A tube inside a robot's forearm turns the input of the wrist reducer at up to 4,630 rpm with at most 0.96 N m. Take the front face of its rear ball bearing (25 x 37 x 7 mm) as zero. Behind the bearing, from 7 to 31 mm back, sits a belt pulley with two opposite M3 set screws 15 mm back. Its 25 mm bore ends 20 mm back, where a bearing for the inner shaft begins. Ahead, the reducer's input has a 25 mm bore from 507 to 519 mm, with two opposite driving dogs 5.94 mm wide that stand up to 7.5 mm out from its floor, toward the bearing. Another shaft, 20 mm across, turns inside the tube at its own speed. Just in front of the bearing, the tube passes a hole of 33 mm. 400 a year.

Strength hardly matters here: 0.96 N m puts less than 1 MPa into the tube. Straightness and whirling do, so it is turned from drawn C45 tube, 26 mm outside and 22 inside. That clears the inner shaft by 1 mm all round. On its 516 mm span it would whirl at about 15,000 rpm, three times its speed.

It is 537 mm long. The rear end steps down to 25 mm, with a light press fit under the bearing and a sliding fit behind it for the pulley. The 0.5 mm shoulder locates the bearing. Two flats, 24.2 mm across, give the set screws a firm seat and keep their burrs off the sliding fit.

The front 14 mm is also 25, and slides into the reducer. Two slots, 6 mm wide and 7 deep, drop over the dogs, so the wrist can be pulled off without tools inside the forearm.

The part in FreeCAD (millimetres):

```python
"""A4 tube. z runs forward from its rear end, which lies 19 mm behind the bearing's front face. The A5 tube is the shaft that turns inside it."""

import FreeCAD as App
import Part
from FreeCAD import Vector

FIT = 0.02
TIGHT = 0.0053
X, Y, Z = Vector(1, 0, 0), Vector(0, 1, 0), Vector(0, 0, 1)

A4_PULLEY_X = -135 + 12 + 3
SET_SCREW_Z, SET_FLAT = 16, 0.4
x, length, outside, bore = -108, 537, 26, 22
seat, seat_length, ring = 25, 19, 7
DRIVE_SLOT = (6, 7)


def tube_profile():
    rear, tight, front = seat / 2 - FIT / 2, seat / 2 + TIGHT, seat / 2 - FIT
    return [(rear - 0.4, 0), (rear, 0.4), (rear, seat_length - ring), (tight, seat_length - ring + 0.5),
            (tight, seat_length), (outside / 2, seat_length),
            (outside / 2, length - 14), (front, length - 14), (front, length - 0.8), (front - 0.8, length),
            (bore / 2, length), (bore / 2, 0)]


def set_flats():
    """Across, from and to of the flats that the pulley's set screws bear on."""
    z = A4_PULLEY_X + SET_SCREW_Z - x
    return seat - 2 * SET_FLAT, z - 3, z + 3


points = [Vector(r, 0, z) for r, z in tube_profile()]
tube = Part.Face(Part.makePolygon(points + points[:1])).revolve(Vector(0, 0, 0), Z, 360)

across, z0, z1 = set_flats()
flats = [Part.makeBox(30 - across / 2, 40, z1 - z0, Vector(start, -20, z0)) for start in (across / 2, -30)]

width, depth = DRIVE_SLOT
top, centre = length + depth, length - depth + width / 2
a, b = Vector(-20, -width / 2, centre), Vector(-20, width / 2, centre)
c, d = Vector(-20, width / 2, top), Vector(-20, -width / 2, top)
outline = Part.Wire([
    Part.Arc(a, Vector(-20, 0, length - depth), b).toShape(),
    Part.LineSegment(b, c).toShape(),
    Part.LineSegment(c, d).toShape(),
    Part.LineSegment(d, a).toShape(),
])
slot = Part.Face(outline).extrude(X * 40)

result = tube.cut(flats + [slot]).removeSplitter()
Part.show(result)
```
